Until a motor is installed, its ground and oiled shaft end needs protection from knocks, dirt and fingers, by something that stays on in transport and is pulled off by hand. The shaft end is 19 mm in diameter and stands 40 mm out from a 25 mm shoulder; measured from that shoulder, a key 6 mm wide lies from 5 to 35 mm and rises to 12 mm from the axis. The ground surface must not be scratched, and 1,000 are needed a year.

Soft LDPE can't mark ground steel and gives enough to grip without a close fit. A simple two-plate mould makes the cap in one shot, with a hot-tip gate in the middle of the closed end.

The wall is 0.8 mm and follows the shaft and its key, so one shape protects both. With 0.5 degrees of draft, the play round the shaft grows from 0.15 mm at the closed end to 0.5 mm at the mouth.

Three ribs inside do the holding. They reach 0.2 mm inside the shaft's radius at the closed end and fade towards the mouth, so they touch only over the last few millimetres: the cap slides on easily, tightens at the end and draws off the mould's core.

A 27.5 mm rim covers the 25 mm shoulder and gives fingers an edge to pull.

The model, in FreeCAD:

```python
"""Shaft cap."""

from math import cos, radians, sin, tan

import FreeCAD as App
import Part
from FreeCAD import Vector

DRAFT = 0.5
END_D = 19
END_L = 40
KEY_W = 6
KEYWAY_DEPTH = 3.5
CAP_WALL, CAP_RIM_D, CAP_FLARE, CAP_NOSE = 0.8, 27.5, 2.5, 1.5
CAP_PIP_D, CAP_PIP_H = 1.6, 0.2
CAP_PLAY, CAP_BITE, CAP_RIB_R, CAP_RIB_L = 0.15, 0.2, 0.8, 20


def key_outline(x, y0, y1, radius, z):
    """A rectangle from -x to x and y0 to y1, its corners sharp if no radius is left."""
    if radius <= 0:
        return Part.makePolygon([Vector(-x, y0, z), Vector(x, y0, z), Vector(x, y1, z), Vector(-x, y1, z), Vector(-x, y0, z)])
    corners = [
        (x - radius, y0 + radius, 270),
        (x - radius, y1 - radius, 0),
        (radius - x, y1 - radius, 90),
        (radius - x, y0 + radius, 180),
    ]
    arcs = [Part.makeCircle(radius, Vector(cx, cy, z), Vector(0, 0, 1), a, a + 90) for cx, cy, a in corners]
    edges = []
    for i, arc in enumerate(arcs):
        edges += [Part.makeLine(arcs[i - 1].Vertexes[1].Point, arc.Vertexes[0].Point), arc]
    return Part.Wire(edges)


def cap_form(wall):
    """The cap's outside, or with no wall its inside."""
    slope = tan(radians(DRAFT))
    grow = CAP_PLAY + END_L * slope
    r, key_top = END_D / 2 + grow + wall, END_D / 2 - KEYWAY_DEPTH + KEY_W + grow + wall

    length = END_L + wall
    body = Part.makeCone(r - length * slope, r, length, Vector(0, 0, -length))
    nose = [e for e in body.Edges if abs(e.CenterOfMass.z + length) < 0.001]
    body = body.makeFillet(CAP_NOSE - CAP_WALL + wall, nose)

    key_length = length - CAP_NOSE
    inset = key_length * slope
    x, corner = KEY_W / 2 + grow + wall, 0.3 + wall
    key = Part.makeLoft([
        key_outline(x, 0, key_top, corner, 0),
        key_outline(x - inset, inset, key_top - inset, corner - inset, -key_length),
    ], True)
    return body.fuse(key).removeSplitter()


def cap_room():
    """The cap's inside, with three tapered ribs that grip the shaft's end."""
    rib_at = END_D / 2 - CAP_BITE + CAP_RIB_R
    ribs = []
    for angle in (270, 30, 150):
        a = radians(angle)
        ribs.append(Part.makeCone(CAP_RIB_R, CAP_RIB_R / 4, CAP_RIB_L, Vector(rib_at * cos(a), rib_at * sin(a), -END_L)))
    return cap_form(0).cut(ribs)


outside, inside = cap_form(CAP_WALL), cap_room()
r = END_D / 2 + CAP_WALL

flare_start = Vector(r + CAP_FLARE, 0, -CAP_WALL)
flare_end = Vector(r, 0, -CAP_WALL - CAP_FLARE)
flare_r = CAP_FLARE + 0.5
half_chord = (flare_end - flare_start).Length / 2
sagitta = flare_r - (flare_r**2 - half_chord**2) ** 0.5
flare_mid = (flare_start + flare_end) * 0.5 + Vector(-1, 0, 1).normalize() * sagitta

rim_lines = Part.makePolygon([
    flare_end,
    Vector(0, 0, -CAP_WALL - CAP_FLARE),
    Vector(0, 0, 0),
    Vector(CAP_RIM_D / 2, 0, 0),
    Vector(CAP_RIM_D / 2, 0, -CAP_WALL),
    flare_start,
])
flare = Part.Arc(flare_start, flare_mid, flare_end).toShape()
rim = Part.Face(Part.Wire(rim_lines.Edges + [flare])).revolve(Vector(0, 0, 0), Vector(0, 0, 1), 360)

# the gate's pip
pip = Part.makeCone(CAP_PIP_D / 2 - CAP_PIP_H, CAP_PIP_D / 2, CAP_PIP_H, Vector(0, 0, -END_L - CAP_WALL - CAP_PIP_H))

result = outside.fuse([rim, pip]).removeSplitter().cut(inside)
Part.show(result)
```
